Design the cover that closes the rear of a small geared motor and holds the rotor's rear bearing; 12 a year. Take the motor housing's rear face as zero, counting inward, and count angles clockwise as seen from behind. The housing is 95 mm across and has a bore of 85.05 mm, on R45 six M3 threads from 0° and two 3 mm dowels at 66.5° and opposite, and a clamping ring with a 78 mm bore presses the cover on from behind; the ring's recess, 95 mm across and 2 mm deep, is centred on the cover's edge. The bearing, 12 x 21 x 5, lies at 8 to 13, with a 30 N wave spring 1.2 high behind it. The windings end at 2.5 outside R32, the rotor's sleeve begins at 5 outside R24, and its spokes at 14. A round encoder board, 34 across and 1.2 thick with two M2 screws on R14, must have its inner face at 3.8, which is 2.2 from the rotor's magnet. Its lead is plugged in from behind and leaves with the motor's leads along 0°, 7 mm off the axis toward 90°. A 1 mm dust cap, 81.6 across, closes the back.

The bearing has to run true to the housing bore, so the cover is a turned piece in 6061. Its pilot, 84.99 mm, and its bearing seat, 21.02 mm, face the same way and can be turned in one clamping. The bearing slides in that seat, so the spring can push it.

The web is 2.5 mm thick and ends at 1.5, which leaves 1 mm to the windings. From it a stepped boss, at most 40 mm across, reaches inside the rotor's sleeve to 13, 1 mm short of the spokes. The bearing load is small, so six windows lighten the web between 6 mm spokes.

The encoder board lies in a 35 mm recess, whose floor sets its distance to the magnet. A 10 mm wide slot gives the plug room, and an 8 mm notch in the edge lets the leads out. The cap sits in a 1 mm recess, flush under the clamping ring.

The part in FreeCAD (millimetres):

```python
"""Rear cover. z points inward; the housing's rear face, the brief's zero, lies at z = 5."""

import math
import FreeCAD as App
import Part
from FreeCAD import Vector

GEAR_PLAY = 0.06  # in the large turned pilots that centre rotor and gears
CORE_PLAY = 0.1  # between a core and what carries it
SEAT = 0.02  # tight or loose, between a ball bearing and aluminium, and round a ground pin
LEAD = 0.4  # lead-in chamfer
PITCH = {2: 0.4, 2.5: 0.45, 3: 0.5, 4: 0.7, 5: 0.8, 6: 1.0}  # ISO 261 coarse
CLEAR = {2: 2.4, 2.5: 2.9, 3: 3.4, 4: 4.5, 5: 5.5}  # ISO 273 medium
B6801 = (12, 21, 5)  # ball bearings: bore, outside, width
CORE_D = 95
END_RING = 3  # thickness of the ring that holds the core from behind
CAP_D, CAP_T = 82, 1
REAR_SCREW_R = 45
REAR_DOWEL_ANGLE = 66.5  # two dowels pass the torque from the core to the end ring
MOTOR_D = 85
STATOR_SEAT_D = MOTOR_D + 0.05  # room for the bond
HOUSING_Z = 5
BOSS_R = 13.5
REAR_BEARING_Z = 13
SHOULDER_D = 17.6  # clears the inner rings of the rotor bearings
WAVE_HIGH = 1.2
COVER_WEB = 6.5
COVER_WINDOW_R, COVER_SPOKE_W = (21.5, 39.5), 6
BOARD_D = 34
BOARD_SEAT = 8.8
BOARD_SCREW_R = 14
WAY_ANGLE, WAY_W, WAY_R, WAY_Z = 9, 10, (11, 35), 8  # room to plug the encoder's lead in
CABLE_Y = 7
NOTCH_W = 8
ORIGIN, AXIS = Vector(0, 0, 0), Vector(0, 0, 1)


def polar(r, angle):
    return r * math.cos(math.radians(angle)), r * math.sin(math.radians(angle))


def circle_of(r, count, first=0):
    return [polar(r, first + 360 / count * k) for k in range(count)]


def chamfered(profile):
    """Corners of a turned profile; a third number breaks that corner by so much."""
    points = []
    for k, (r, z, *size) in enumerate(profile):
        for other in (profile[k - 1], profile[(k + 1) % len(profile)]) if size else ():
            length = math.dist((r, z), other[:2])
            points.append((r + (other[0] - r) * size[0] / length, z + (other[1] - z) * size[0] / length))
        points += [] if size else [(r, z)]
    return points


def half_section(profile):
    points = [Vector(r, 0, z) for r, z in chamfered(profile)]
    return Part.Face(Part.makePolygon(points + points[:1]))


def rounded(solid, radius):
    """Rounds the upright edges."""
    return solid.makeFillet(radius, [e for e in solid.Edges if e.BoundBox.ZLength > 1])


def holes(z, points, d, depth):
    """Cylinders that rise from z."""
    return [Part.makeCylinder(d / 2, depth, Vector(x, y, z)) for x, y in points]


def tapped(z, points, d, depth):
    """Blind threads, with the drilled room under them."""
    return holes(z, points, d, depth) + holes(z, points, d - PITCH[d], depth + 2 * PITCH[d])


def spoked(inner, outer, count, width, height):
    """The windows between the spokes of a wheel; the first spoke lies along x."""
    ring = Part.makeCylinder(outer, height).cut(Part.makeCylinder(inner, height))
    for k in range(count):
        spoke = Part.makeBox(2 * outer, width, height, Vector(0, -width / 2, 0))
        ring = ring.cut(spoke.rotated(ORIGIN, AXIS, 360 / count * k))
    return [rounded(window, 3.2) for window in ring.Solids]


CORE_R, CORE_FIT_R = CORE_D / 2, (CORE_D - CORE_PLAY) / 2
REAR_SCREWS = circle_of(REAR_SCREW_R, 6)
REAR_DOWELS = circle_of(REAR_SCREW_R, 2, REAR_DOWEL_ANGLE)
BOARD_SCREWS = circle_of(BOARD_SCREW_R, 2, 90 + WAY_ANGLE)


def lead_notch(start, z):
    return Part.makeBox(CORE_R, NOTCH_W, z, Vector(start, CABLE_Y - NOTCH_W / 2, 0))


COVER = [(BOARD_D / 2 + 0.5, END_RING + CAP_T), (CAP_D / 2, END_RING + CAP_T), (CAP_D / 2, END_RING), (CORE_FIT_R, END_RING, LEAD), (CORE_FIT_R, HOUSING_Z),
         ((STATOR_SEAT_D - GEAR_PLAY) / 2, HOUSING_Z), ((STATOR_SEAT_D - GEAR_PLAY) / 2, COVER_WEB, LEAD), (20, COVER_WEB), (20, 11.5), (17, 11.5), (17, 15), (BOSS_R, 15), (BOSS_R, REAR_BEARING_Z + B6801[2]),
         ((B6801[1] + SEAT) / 2, REAR_BEARING_Z + B6801[2], LEAD), ((B6801[1] + SEAT) / 2, REAR_BEARING_Z - WAVE_HIGH), (SHOULDER_D / 2, REAR_BEARING_Z - WAVE_HIGH),
         (SHOULDER_D / 2, BOARD_SEAT + 0.4), (11.5, BOARD_SEAT + 0.4), (11.5, BOARD_SEAT), (BOARD_D / 2 + 0.5, BOARD_SEAT)]

cover = half_section(COVER).revolve(ORIGIN, AXIS, 360)
cover = cover.cut(holes(0, REAR_SCREWS + REAR_DOWELS, CLEAR[3], COVER_WEB))
windows = spoked(*COVER_WINDOW_R, 6, COVER_SPOKE_W, COVER_WEB)
cover = cover.cut([window.rotated(ORIGIN, AXIS, WAY_ANGLE + 30) for window in windows])
# the way of the encoder's plug and lead
way = Part.makeBox(WAY_R[1] - WAY_R[0], WAY_W, WAY_Z - END_RING, Vector(WAY_R[0], -WAY_W / 2, END_RING))
cover = cover.cut(rounded(way, 2.2).rotated(ORIGIN, AXIS, WAY_ANGLE))
cover = cover.cut(lead_notch(WAY_R[1] - NOTCH_W / 2, COVER_WEB))  # the leads fold back into it while the clamping ring slides on
cover = cover.cut(tapped(BOARD_SEAT, BOARD_SCREWS, 2, 4.5))

result = cover.removeSplitter()
Part.show(result)
```
